This cap covers the place where a 7 mm encoder lead enters a servo motor, presses its seal down and takes a 100 N pull on the lead. It stands on a flat about 25.5 mm wide; from the midpoint between two M2.5 threads, 9.7 mm to either side and 5 mm deep, the flat ends 6.5 mm to the rear, and another cable cap of 27.4 mm width, its near corners cut off by 2.3 mm, begins 15.1 mm ahead, toward the shaft. The wires rise through a 10 x 7.6 mm window centred 1.1 mm ahead. A rubber gasket 1 mm thick lies underneath, with a grommet 8.8 mm across and 3.5 mm long round the lead. On the lead's jacket is a crimped hexagonal ferrule, 8.4 mm over flats, 9.2 mm over corners and 4 mm long. Up to 18 mm of height is free, the frame reaches 105 °C, and water jets strike it. 20,000 a year are planned.

Straight ahead the lead would run into the other cap, only 2.1 mm away. It therefore leaves at 65 degrees, through a corner cut off by 10.4 mm. At 45 degrees, from a mouth 1.2 mm further ahead, the lead's axis would pass 1.1 mm from the other cap's cut corner, so the lead, 3.5 mm in radius, would run 2.4 mm into it. Turned to 65 degrees without moving the mouth back, it would still run 0.2 mm in. From the mouth at (7.6, 8.5, 4.7) the axis passes 4.4 mm from that corner, and the lead clears it by 0.9 mm. Its centre is 4.7 mm above the flat, just enough for the ferrule's 4.6 mm radius, which keeps the cap 10.4 mm high. The seal's grommet needs the same heading and mouth; that is asked of the seal's designer.

Glass-filled PBT is stiff enough to hold a gasket between two screws. Every inner hollow opens downward: the lead's arch has flared sides and the ferrule's pocket has no floor. A plain two-part mould makes it.

Behind the grommet a 1.5 mm shoulder has a 7 mm opening that the ferrule cannot pass. A pull of 100 N on about 14 mm² is 7 MPa. The pocket's flat sides stop the lead from twisting.

The gasket's recess is 0.75 mm deep, and feet round the screws stand on the metal, so the squeeze does not depend on the fitter. Screw seats 3.8 mm up let an M2.5 x 8 screw reach 4.2 mm into the thread.

The part in FreeCAD (millimetres):

```python
"""Feedback cap."""

import math
import FreeCAD as App
import Part
from FreeCAD import Vector

CLEAR = {2: 2.4, 2.5: 2.9, 3: 3.4}
FEEDBACK_CAP = dict(screw_x=9.7, width=25.2, back=6.1, front=13, height=10.4, lean=17, edge=1.8, corners=(2.4, 2.4, 10.4, 6),
                    mouth=(7.6, 8.5, 4.7), heading=65, hood=11.2, gasket=1)  # the lead clears the other cap's corner by 0.9
CAP_BAND, CAP_WALL, CAP_SEAT, CAP_NICHE_R, HOOD_EDGE_R = 4, 2, 3.8, 2.8, 1.1
CAP_RIM = 0.8
CAP_FOOT_R = 2.4
SQUEEZE = 0.2
GROMMET_D = 8.8
GROMMET_L = 3.5
GASKET_LEFT = 0.75
LEAD_D = 7
FERRULE_AF = 8.4
FERRULE_D = 9.2
FERRULE_L = 4
FERRULE_PLAY = 0.1
SHOULDER_T = 1.5
CHEEK_T = 1.1
FERRULE_AT = GROMMET_L + SHOULDER_T
JACKET_IN = FERRULE_AT + FERRULE_L + 0.5


def polar(radius, angle):
    return radius * math.cos(math.radians(angle)), radius * math.sin(math.radians(angle))


def slope(length, angle):
    return length * math.tan(math.radians(angle))


def polygon(points):
    return Part.makePolygon(points + points[:1])


def frustum(bottom, top):
    """A solid with flat sides between two polygons with equally many corners."""
    return Part.makeLoft([polygon(bottom), polygon(top)], True, True)


def cap_plan(cap, inset, height):
    """The cap's footprint, with its four corners cut off."""
    sections = []
    for z in (0, height):
        draft = slope(z, 1)
        x = cap["width"] / 2 - inset - draft
        back, front = inset + draft - cap["back"], cap["front"] - inset - draft
        # the cut corners move in by the draft too, square to their own faces
        a, b, c, d = [max(size - 0.6 * inset, 0.6) - (2 - math.sqrt(2)) * draft for size in cap["corners"]]
        corners = [(-x, back + a), (-x + a, back), (x - b, back), (x, back + b),
                   (x, front - c), (x - c, front), (-x + d, front), (-x, front - d)]
        sections.append([Vector(px, py, z) for px, py in corners])
    return frustum(*sections)


def cap_form(cap, inset=0):
    """An upright band under a roof whose four sides lean in."""
    flare, height = slope(CAP_BAND, cap["lean"]) - inset, cap["height"] - inset * 0.8
    sections = []
    for z in (0, height):
        out = flare - slope(z, cap["lean"])
        x, back, front = cap["width"] / 2 + out, -cap["back"] - out, cap["front"] + out
        sections.append([Vector(-x, back, z), Vector(x, back, z), Vector(x, front, z), Vector(-x, front, z)])
    form = frustum(*sections)
    form = form.makeFillet(max(cap["edge"] - inset, 1), [e for e in form.Edges if e.CenterOfMass.z > 1])
    return form.common(cap_plan(cap, inset, height + 1))


def mouth_plane(cap):
    """Where the lead leaves the cap; its z points along the lead."""
    across, along = polar(1, 180 - cap["heading"]), polar(1, 90 - cap["heading"])
    turn = App.Rotation(Vector(*across, 0), Vector(0, 0, 1), Vector(*along, 0), "ZXY")
    return App.Placement(Vector(*cap["mouth"]), turn)


def grommet_arch(cap, diameter, offset, length):
    """A round top on flared sides that reach down to the cap's foot."""
    r, foot = diameter / 2, cap["mouth"][2]
    x, y = polar(r, 2)
    spread = x + slope(foot + y, 2)
    z = offset - length
    right, left = Vector(x, y, z), Vector(-x, y, z)
    foot_left, foot_right = Vector(-spread, -foot, z), Vector(spread, -foot, z)
    arch = Part.Wire([
        Part.Arc(right, Vector(0, r, z), left).toShape(),
        Part.LineSegment(left, foot_left).toShape(),
        Part.LineSegment(foot_left, foot_right).toShape(),
        Part.LineSegment(foot_right, right).toShape(),
    ])
    return Part.Face(arch).extrude(Vector(0, 0, length))


def slot(x, length, r, z):
    a, b = x - length / 2, x + length / 2
    return Part.Wire([
        Part.LineSegment(Vector(a, -r, z), Vector(b, -r, z)).toShape(),
        Part.Arc(Vector(b, -r, z), Vector(b + r, 0, z), Vector(b, r, z)).toShape(),
        Part.LineSegment(Vector(b, r, z), Vector(a, r, z)).toShape(),
        Part.Arc(Vector(a, r, z), Vector(a - r, 0, z), Vector(a, -r, z)).toShape(),
    ])


def screw_niches(cap, radius, z, height):
    niches = []
    for x in (-cap["screw_x"] - 3, cap["screw_x"] + 3):
        sections = [slot(x, 6, radius, z), slot(x, 6, radius + slope(height, 1), z + height)]
        niches.append(Part.makeLoft(sections, True, True))
    return niches


def ferrule_plan(cap, width, start, z, height):
    """A strip under the lead at height z, from so far inside the mouth to the ferrule's inner end."""
    sections = []
    for rise in (0, height):
        out = slope(rise, 0.6)
        x, inner, outer = width / 2 + out, -(FERRULE_AT + FERRULE_L + FERRULE_PLAY) - out, out - start
        sections.append([Vector(-x, inner, z + rise), Vector(x, inner, z + rise),
                         Vector(x, outer, z + rise), Vector(-x, outer, z + rise)])
    place = App.Placement(Vector(*cap["mouth"][:2], 0), App.Rotation(Vector(0, 0, 1), -cap["heading"]))
    return frustum(*sections).transformed(place.toMatrix())


def cap_room(cap):
    """All that is hollow under a cap: wiring room, gasket recess, grommet arch, ferrule pocket and screw holes."""
    flat, crown, foot = FERRULE_AF / 2 + FERRULE_PLAY, FERRULE_D / 2 + FERRULE_PLAY, cap["mouth"][2]
    pocket = [(flat + 0.1, -foot), (flat, slope(flat, 30)), (2 * flat - slope(crown, 60), crown)]
    pocket += [(-x, y) for x, y in pocket[::-1]]

    room = cap_form(cap, CAP_WALL)
    room = room.cut(screw_niches(cap, CAP_NICHE_R + 1.1, 0, cap["height"]))
    room = room.cut(ferrule_plan(cap, 2 * (flat + CHEEK_T), 0, cap["gasket"], cap["height"]))
    room = room.fuse(cap_plan(cap, CAP_RIM, cap["gasket"] * GASKET_LEFT)).removeSplitter()
    # a foot under each screw stands on the metal and sets the gasket's squeeze
    room = room.cut(screw_niches(cap, CAP_FOOT_R, 0, cap["gasket"]))

    lead_way = [
        grommet_arch(cap, GROMMET_D - 2 * SQUEEZE, 1, GROMMET_L + 1),
        grommet_arch(cap, LEAD_D, -GROMMET_L, SHOULDER_T),
        Part.Face(polygon([Vector(x, y, -JACKET_IN) for x, y in pocket])).extrude(Vector(0, 0, JACKET_IN - FERRULE_AT)),
    ]
    for part in lead_way:
        room = room.fuse(part.transformed(mouth_plane(cap).toMatrix()))

    hole_r = CLEAR[2.5] / 2 + 0.05
    for x in (-cap["screw_x"], cap["screw_x"]):
        room = room.fuse(Part.makeCone(hole_r, hole_r - slope(CAP_SEAT, 1), CAP_SEAT, Vector(x, 0, 0)))
    return room.removeSplitter()


cap = FEEDBACK_CAP

hood = grommet_arch(cap, cap["hood"], 0, FERRULE_AT)
rim = [e for e in hood.Edges if abs(e.CenterOfMass.z) < 1e-6 and e.CenterOfMass.y > 0.1 - cap["mouth"][2]]
hood = hood.makeFillet(HOOD_EDGE_R, rim).transformed(mouth_plane(cap).toMatrix())

shell = cap_form(cap).fuse(hood).removeSplitter()
shell = shell.cut(screw_niches(cap, CAP_NICHE_R, CAP_SEAT, cap["height"]))
shell = shell.cut(cap_room(cap))

result = shell.removeSplitter()
Part.show(result)
```
